- Four of these locate and carry a robot's spray unit, which is lowered on from above and must come off again for service.
- Below: a 4 mm steel plate with a 5.5 mm clearance hole, reached from underneath. Its top is the datum.
- Above: the unit's 3 mm plate, with an 8.4 mm hole, whose underside must lie 17 mm above the datum. It's held down from above with an M5 screw.
- Between them is a plastic drip tray. Its collar round this part has a 22.6 mm bore and ends 16 mm above the datum.
- Spacing: a square of 212 mm.
- Load on each: up to 110 N down and 26 N sideways, as the full unit sways on a door strip.
- Disinfectant drips here.
- Needed: 2,400 a year.

One turned piece can be spacer, locator and nut at once. The foot is 20 mm across and 17 high, which carries the unit's plate 1 mm over the tray's collar and leaves 1.3 mm all round inside it.

On top is an 8 mm pin with a chamfer, which finds the 8.4 mm hole as the unit comes down. It's 2.5 mm tall, less than the plate's 3, so the screw clamps the plate on the shoulder and not on the pin.

The 5.5 mm hole below lets each dowel sit 0.25 mm off centre, and the pin has only 0.2 mm of play in its own hole. So the four lower screws are tightened with a jig plate over the pins, its holes 8.1 mm across and 212 mm apart.

An M5 thread runs right through, for one screw from below and one from above. The spray unit then comes off without loosening the dowel.

The load puts only 0.5 MPa on the shoulder's 230 mm², and the upper screw's clamp of some 4 kN adds 17 MPa. Both are little, so strength doesn't choose the steel. Drips do. Stainless 303 turns well, but its sulphur lets chlorine disinfectants pit it, even passivated. So the dowel is turned from 316, which has little sulphur, and molybdenum against pitting. It's slower to turn and tap. Both screws are greased, as stainless threads can seize.

The model, in OpenSCAD:

```openscad
// Sprayer dowel, of stainless steel 316. Screwed to the seat plate from below; the sprayer plate is screwed down on its shoulder.

$fn = 96;

SEAT_Z = 371;
SEAT_T = 4;
SPRAYER_Z = 392;
SPRAYER_T = 3;
DOWEL_D = 8;
DOWEL_FOOT_D = 20;
BORE_D = 5;
CHAMFER = 0.5;

DOWEL_STEP = SPRAYER_Z - SEAT_Z - SEAT_T;
DOWEL_PIN = SPRAYER_T - 0.5;
DOWEL_PROFILE = [
    [DOWEL_D / 2 - CHAMFER, DOWEL_STEP + DOWEL_PIN],
    [DOWEL_D / 2, DOWEL_STEP + DOWEL_PIN - CHAMFER],
    [DOWEL_D / 2, DOWEL_STEP],
    [DOWEL_FOOT_D / 2 - CHAMFER, DOWEL_STEP],
    [DOWEL_FOOT_D / 2, DOWEL_STEP - CHAMFER]
];

rotate_extrude()
    polygon(concat(
        [[BORE_D / 2, 0], [BORE_D / 2, DOWEL_STEP + DOWEL_PIN]],
        DOWEL_PROFILE,
        [[DOWEL_FOOT_D / 2, CHAMFER], [DOWEL_FOOT_D / 2 - CHAMFER, 0]]
    ));
```
